A 30 kg indoor robot stands partly on two rocking carriers. The right one links a drive motor and a front caster to a pivot. Datum: floor under the robot's centre; x forward, y outward to the right, z up; mm.

- Pivot axis along y at x 88, z 47. A fixed block fills x 78 to 98, y 52.75 to 160.75 and z 37 to 107. Each end takes an 8 mm shoulder screw with a flanged bush, 10 outside.
- Gearhead: face at y 162, axis at x 30, z 75; pilot 24 x 3, four M5 on a 70 circle. The motor lies inboard.
- Caster: 50 mm square plate, top at z 69, centre x 180, y 56, turned 17° outward; four M5 screws on a 38 square; trail 25.
- Stop stem, 8 mm, upright at x 134, y 66; tilt 4.5° each way.
- Base plate underside at z 107, open from x -8 to 68 beyond y 116, and from x -45 to 105 beyond y 158.
- Pivot load up to 220 N.
- 50 a year.

The pivot and gearhead need upright walls and the caster a level one, so I fold one 5 mm steel sheet: a shelf over the caster and a cheek down each side of the block. At 50 a year, laser and press brake need no special tool.

The outer cheek runs back to the gearhead, the inner one only just past the pivot. Both bends stop at x 103, where a relief slot parts them from the cheeks, so the outer cheek can rise above the shelf.

With the caster turned forward, it carries 220 x 58 / 175 = 73 N. At the arm's neck, about 45 mm wide, that gives 73 x 55 = 4 N m, or 21 MPa. The shelf is stressed more: at the outer bend it is only 24 mm wide, and is twisted by up to 73 x 117 = 8.5 N m, or 48 MPa in shear. The wheel's 147 N at y 195 adds about 4.2 N m of bending there, or 42 MPa. Together that is about 93 MPa; S235 yields at 235, so the sheet holds. The sheet is thick enough for the caster's M5 threads, so no nuts are needed.

Both 10 mm bush holes are reamed in line after bending and plating, since zinc would narrow them. An 18 x 12 slot leaves the stem 2 mm on either side. Zinc plating protects the steel.

CAD program (build123d, mm):

```python
"""Right bogie, drawn as the left one and mirrored. Here y points left, so the part lies at negative y."""

import math
from build123d import *

SIDES = (-1, 1)
CORNER = 5
CLEAR = {3: 3.4, 4: 4.5, 5: 5.5}  # clearance holes, ISO 273
AXLE_X = 30
WHEEL_D = 150
MOTOR_Y = 162
GEARHEAD_PCD = 70
GEARHEAD_PILOT_D = 24
CASTER_R = 176
CASTER_ANGLE = 153
CASTER_H = 69
FRONT_CASTER_AT, FRONT_CASTER_TURN = (180, 56), 17  # the swivel's place, and the plate's turn outward in degrees
CASTER_PLATE = 50
CASTER_HOLES = 38
CASTER_TURN = 145
PIVOT_X = 88
PIVOT_Z = 47
BOGIE_T, BOGIE_INSIDE, BOGIE_EYE, BOGIE_RIM = 5, 112, 10, 33  # sheet, between the cheeks, and their reach round pivot and axle
BOGIE_BENDS, BOGIE_NECK = (103, 127), (140, 150)  # where the bends begin and end, and where the arm to the caster leaves the shelf, inside and outside
BUSH_D = 10
BUFFER_AT = (134, 66)
STEM_SLOT = (18, 12)
AXLE_Z = WHEEL_D / 2


def polar(r, degrees):
    return r * math.cos(math.radians(degrees)), r * math.sin(math.radians(degrees))


def corners(across, along=None):
    """The four corners of a hole pattern about the origin."""
    return [(i * across / 2, j * (along or across) / 2) for i in (-1, 1) for j in (-1, 1)]


def caster(side, front):
    """On the floor under a caster's swivel: x points outward, square to its plate."""
    (x, y), turn = (FRONT_CASTER_AT, FRONT_CASTER_TURN) if front else (polar(CASTER_R, CASTER_ANGLE), CASTER_TURN)
    return Pos(x, side * y) * Rot(0, 0, side * turn)


def pivot(side, inner=False):
    """On the face of a bogie's outer or inner cheek that looks at the block: z points away from the block along the pivot."""
    return Plane((PIVOT_X, side * (MOTOR_Y - BOGIE_INSIDE * inner), PIVOT_Z), x_dir=(0, 0, 1), z_dir=(0, -side if inner else side, 0)).location


def flat(place):
    return place.position.X, place.position.Y


CASTERS = [caster(side, front) for front in (False, True) for side in SIDES]
CASTER_SCREWS = [flat(place * Pos(*at)) for place in CASTERS for at in corners(CASTER_HOLES)]
BOGIE_SCREWS = CASTER_SCREWS[8:]


def bent_strip(points, t, radius=None):
    """A bent sheet seen along its bends. The points run along its middle, and the usual inner radius is t."""
    with BuildSketch() as strip:
        with BuildLine():
            FilletPolyline(*points, radius=(radius or t) + t / 2)
        trace(line_width=t)
    return strip.sketch


def make_left_bogie():
    """In its place: a shelf that reaches forward over the caster. A cheek is bent down on each side, and runs back past the pivot block, the outer one to the gearhead."""
    rear, front = BOGIE_BENDS
    inside, foot, low, top = MOTOR_Y - BOGIE_INSIDE, CASTER_H - BOGIE_T, PIVOT_Z - BOGIE_EYE, AXLE_Z + BOGIE_RIM
    near, far, middle = inside - BOGIE_T / 2, MOTOR_Y + BOGIE_T / 2, CASTER_H + BOGIE_T / 2
    strip = bent_strip(((near, PIVOT_Z), (near, middle), (far, middle), (far, PIVOT_Z)), BOGIE_T)
    pad = [flat(caster(1, True) * Pos(i * CASTER_PLATE / 2, j * CASTER_PLATE / 2)) for i, j in ((-1, -1), (1, -1), (1, 1))]
    inner_tail = [(PIVOT_X - BOGIE_EYE, foot), (PIVOT_X - BOGIE_EYE, low)]
    outer_tail = [(rear - BOGIE_T, foot), (AXLE_X + BOGIE_RIM, top), (AXLE_X - BOGIE_RIM, top), (AXLE_X - BOGIE_RIM, low)]
    with BuildPart() as bogie:
        extrude(Plane.YZ.offset(rear) * strip, front - rear, dir=(1, 0, 0))
        # Arm to the caster
        with BuildSketch(Plane.XY.offset(CASTER_H)) as arm:
            Polygon((front, inside + BOGIE_T), (BOGIE_NECK[0], inside + BOGIE_T), *pad, (BOGIE_NECK[1], pad[-1][1]), (front, MOTOR_Y - BOGIE_T), align=None)
            fillet(arm.vertices().filter_by(lambda v: v.X > front + 1), CORNER)
        extrude(amount=BOGIE_T)
        # Cheeks, each parted from its bend by a relief
        for y, tail in ((inside - BOGIE_T, inner_tail), (MOTOR_Y, outer_tail)):
            with BuildSketch(Plane.XZ.offset(-y)) as cheek:
                Polygon((front, low), (front, foot), *tail, align=None)
                fillet(cheek.vertices().filter_by(lambda v: v.X < PIVOT_X or v.Y < PIVOT_Z), CORNER)
                with Locations((rear - BOGIE_T / 2, foot)):
                    SlotCenterToCenter(BOGIE_T, BOGIE_T, rotation=90, mode=Mode.SUBTRACT)
            extrude(amount=-BOGIE_T)
        with Locations(pivot(1)):
            Hole(BUSH_D / 2)  # H7, both in line
        with BuildSketch(Plane.XZ.offset(-MOTOR_Y)):
            with Locations((AXLE_X, AXLE_Z)):
                Circle(GEARHEAD_PILOT_D / 2 + 0.15)
                with PolarLocations(GEARHEAD_PCD / 2, 4, 45):
                    Circle(CLEAR[5] / 2)
        extrude(amount=-BOGIE_T, mode=Mode.SUBTRACT)
        with BuildSketch(Plane.XY.offset(CASTER_H)):
            with Locations(BUFFER_AT):
                SlotOverall(*STEM_SLOT)
            with Locations(*BOGIE_SCREWS[4:]):
                Circle(5 / 2)
        extrude(amount=BOGIE_T, mode=Mode.SUBTRACT)
    return bogie.part


result = mirror(make_left_bogie(), Plane.XZ)
```
